Two of these uprights stand in each cabinet, between a bottom and a top board 332 mm apart, and shut the storage bay off from the hollow end where a door runs. Distances are from the back panel's front face, which the upright's rear edge is glued to: the door's backing passes at 395.5 mm, 8 mm dowels come from both boards at 51.5 and 339.5 mm, and screws from below and 34 mm cam bolts from above come at 83.5 and 307.5 mm. A shelf rests on 5 mm pins, also at 51.5 and 339.5 mm, with their centres 158.5 mm above the bottom board, and owners may want it a step higher or lower. The worst load is 1,000 N from the top plus 75 N from the shelf, in a heated room. Yearly need: 2,000.

Strength hardly matters here: 1,000 N on the panel's end is only 0.14 MPa. The thickness has to suit the fittings, so I take 18 mm walnut-veneered MDF, in which an 8 mm edge bore leaves 5 mm on each side.

The panel is 391 mm deep. With 1 mm of edging on the front it ends 3.5 mm short of the door's backing, close enough to shut off the hollow end without rubbing.

Dowel bores are 22 mm deep in both edges. The lower edge also has 2.8 mm screw pilots, 33 mm deep. In the upper edge 8 mm bores lead the cam bolts to 15.2 mm cam holes in the bay face. Those are 13.5 mm deep, so the far face stays whole.

Each pin position has three 5 mm holes at 32 mm pitch, which gives the shelf a step up and down. They are blind, 9.5 mm deep. The panel is sawn, then bored in one face and both edges.

The model, in FreeCAD:

```python
"""Side panel, bay face up. x = 0 is the middle of its depth, 195.5 mm from the back panel's front face.

BACK_Y, TRACK_R and HINGE_R are measured from the middle of the cabinet's depth.
"""

import FreeCAD as App
import Part
from FreeCAD import Vector

HEIGHT = 579
BOARD = 18
UNDERSIDE = 211
BAND = 1
FLOOR, CEILING = UNDERSIDE + BOARD, HEIGHT - BOARD
INSIDE = CEILING - FLOOR
TRACK_R = 209
SLAT_T = 6
HINGE_R = TRACK_R - SLAT_T / 2  # the slats' backs, where the canvas bends
BACK_Y = -190
DOOR_ROOM = 4
UPRIGHT_D = HINGE_R - DOOR_ROOM - BAND - BACK_Y
SHELF_Z = (INSIDE - BOARD) / 2
NOTCH_DEEP = 4
DOWEL_Y, FIXING_Y, PIN_Y = 144, 112, 144
DOWEL_D, DOWEL_L, DOWEL_IN_FACE = 8, 30, 11
CAM_D = 15
CAM_H = 13
CAM_DROP = 34
CAM_BOLT_BORE = 8
PIN_D = 5
PIN_IN = 7.5
PIN_PITCH = 32
CASE_SCREW_L = 50
CASE_PILOT = 2.8
CAM_BORE, CAM_DEEP = CAM_D + 0.2, CAM_H + 0.5
DOWEL_DEEP = DOWEL_L - DOWEL_IN_FACE + 3
PIN_DEEP = PIN_IN + 2
PIN_Z = SHELF_Z + NOTCH_DEEP - PIN_D / 2
CAM_HOLES = [(x, INSIDE - CAM_DROP) for x in (-FIXING_Y, FIXING_Y)]
PIN_HOLES = [(x, PIN_Z + row * PIN_PITCH) for x in (-PIN_Y, PIN_Y) for row in (-1, 0, 1)]
EDGE_HOLES = [  # pairs in an upright's lower and upper edges: height, offset, diameter, depth
    *[(y, DOWEL_Y, DOWEL_D, DOWEL_DEEP) for y in (0, INSIDE)],
    (0, FIXING_Y, CASE_PILOT, CASE_SCREW_L - BOARD + 1),
    (INSIDE, FIXING_Y, CAM_BOLT_BORE, CAM_DROP),
]


def edge_bored(width, holes):
    """A board that stands between bottom and top. It lies flat, with a face on z = 0 and its lower edge on y = 0."""
    board = Part.makeBox(width, INSIDE, BOARD, Vector(-width / 2, 0, -BOARD))
    for y, offset, bore, depth in holes:
        inward = Vector(0, -1 if y else 1, 0)
        for x in (-offset, offset):
            board = board.cut(Part.makeCylinder(bore / 2, depth, Vector(x, y, -BOARD / 2), inward))
    return board


pin_depth = PIN_DEEP

panel = edge_bored(UPRIGHT_D, EDGE_HOLES)
for points, bore, depth in ((CAM_HOLES, CAM_BORE, CAM_DEEP), (PIN_HOLES, PIN_D, pin_depth)):
    for x, y in points:
        panel = panel.cut(Part.makeCylinder(bore / 2, depth, Vector(x, y, -depth)))

result = panel
Part.show(result)
```
